A guide robot carries its battery on a removable tray that is lifted into the base from below. This part keeps the pack on the tray.

Datum: middle of the tray's flat top face; x across, y along, z up.
- The pack is 136 (x) x 196 (y) x 84 mm high and weighs 4.5 kg.
- A foam pad 64 mm wide (y) lies on its top. It is 6 mm thick and should be squeezed to 4 mm.
- The tray offers M3 threads at x ±84, y ±22. Its ends are turned up 21 mm high, with their inner faces at y ±98.5, and hold the pack lengthwise.
- The battery's plug, 22 x 11 mm, rises from the top at x -10, y -58 and must stay free.
- Everything passes a hatch 188 mm wide in x.
- Hold the pack against 3 g upward, about 130 N, when the robot is jolted or laid down.
- 2,000 a year.

The pack needs holding down and sideways, with its plug left free. One hat-shaped strap does both. I cut it by laser from 3 mm DC01 sheet, bend it and zinc plate it, so no die is needed.

Inside it is 137 mm wide, which leaves 0.5 mm on each side of the pack. It is 88 mm high: the pack's 84 plus the pad at 4.

At 70 mm wide it covers the whole pad and ends 17.5 mm short of the plug. With 130 N in the middle of the 137 mm span, the bending moment is 4,450 N·mm. Divided by 70 x 3² / 6 = 105 mm³, that is 42 MPa, which is low for this steel.

The feet end at x ±92, so the strap passes the hatch with 2 mm to spare on each side. Four 3.4 mm holes take the M3 screws from above.

The part in CadQuery (millimetres):

```python
"""Battery strap."""

import cadquery as cq

SHEET = 3  # the inside bend radius is the same
CLEAR = {2.2: 2.5, 2.9: 3.2, 3: 3.4, 3.5: 3.9, 4: 4.5, 5: 5.5, 6: 6.6}
BATTERY = (136, 196, 84)
BATTERY_PAD = (6, 4)
STRAP_W = 70
STRAP_SCREW = (84, 22)

inside, high, end = BATTERY[0] / 2 + 0.5, BATTERY[2] + BATTERY_PAD[1], STRAP_SCREW[0] + 8

# Half of the bent section, from the middle of the top down to the foot and back
half = (
    cq.Workplane("XZ")
    .moveTo(0, high)
    .lineTo(inside - SHEET, high)
    .tangentArcPoint((SHEET, -SHEET))
    .lineTo(inside, 2 * SHEET)
    .tangentArcPoint((2 * SHEET, -2 * SHEET))
    .lineTo(end, 0)
    .lineTo(end, SHEET)
    .lineTo(inside + 2 * SHEET, SHEET)
    .tangentArcPoint((-SHEET, SHEET))
    .lineTo(inside + SHEET, high - SHEET)
    .tangentArcPoint((-2 * SHEET, 2 * SHEET))
    .lineTo(0, high + SHEET)
    .close()
    .extrude(STRAP_W / 2, both=True)
)
strap = half.mirror("YZ", union=True)

# Screw holes through the feet
screws = (
    cq.Workplane("XY")
    .rarray(2 * STRAP_SCREW[0], 2 * STRAP_SCREW[1], 2, 2)
    .circle(CLEAR[3] / 2)
    .extrude(12, both=True)
)

result = strap.cut(screws)
```
